Turning a knob clockwise must press a heated plate down onto sample tubes, and the plate must stay there when the hand lets go. Design the spindle between knob and nut. Heights are from the underside of the fixed steel frame that carries it: 3 mm thick, with an 8.3 mm hole.

The nut can't turn. It is brass, 6.8 mm long and 16 mm outside at its lower end, threaded to suit you. Its lower face travels from -11 to -21 and must stop there. The push comes back up the spindle, 260 N at worst, onto a 1.6 mm thrust washer under the frame. A second washer lies above the frame, and on it a 3 mm stop arm, from 5.7 to 8.7: the knob's clutch turns it, and it drives you at 0.5 N m through a bore of 8.2 mm with flats 6.4 apart. Clutch rings with round bores follow, up to 37, and need holding down. Nothing may reach below -24.

Warm, damp air. We build 3,000 a year.

Everything lies on one axis, so the spindle is turned, from 303 stainless because of the damp; flats are milled afterwards. It is 62.9 mm long.

The thread is M12 x 1.75, larger than the 8 mm ends, so the nut passes over the lower one. It is left-handed: the nut can't turn, and clockwise must send it down. The 10 mm travel takes 5.7 turns. The lead angle is only 2.9°, well below the friction angle, so the plate stays where it is put.

A 16 mm collar, 2 mm thick, takes the 260 N against the washer under the frame. Between collar and thread a 3 mm relief lets the threading tool run out.

Three grooves, 7 mm in diameter, take clips: one stops the nut at -21, one holds the spindle up in the frame, and one keeps the clutch on. From height 5 upward, flats 6.2 mm apart let the stop arm drive the spindle. Even a 6.2 mm round core would see only 11 MPa of shear at 0.5 N m.

The part in FreeCAD (millimetres):

```python
"""Lead screw. Z is up from the machine's base; the frame's underside, the brief's zero, is at 218."""

import FreeCAD as App
import Part
from FreeCAD import Vector

COLLAR_Z = 214.4
CLIP_Z = (196.1, 221.2, 255)
CLIP_T = 0.9
SCREW_ENDS = (194.8, 257.7)
THREAD_Z = 197
FLAT_Z = 223


def turned(profile):
    """A profile of radii and heights, revolved about the Z axis."""
    points = [Vector(r, 0, z) for r, z in profile]
    face = Part.Face(Part.makePolygon(points + points[:1]))
    return face.revolve(Vector(0, 0, 0), Vector(0, 0, 1), 360)


low, top = SCREW_ENDS
screw = turned([(0, low), (4, low), (4, THREAD_Z), (5, THREAD_Z), (6, THREAD_Z + 1), (6, COLLAR_Z - 3),
                (4.7, COLLAR_Z - 3), (4.7, COLLAR_Z), (8, COLLAR_Z), (8, COLLAR_Z + 2), (4, COLLAR_Z + 2),
                (4, top - 0.5), (3.5, top), (0, top)])
for z in CLIP_Z:
    screw = screw.cut(turned([(3.5, z - 0.2), (4, z - 0.2), (4, z + CLIP_T), (3.5, z + CLIP_T)]))
for x in (5.1, -5.1):  # flats that the stop arm drives
    screw = screw.cut(Part.makeBox(4, 10, top - FLAT_Z, Vector(x - 2, -5, FLAT_Z)))

result = screw.removeSplitter()
Part.show(result)
```
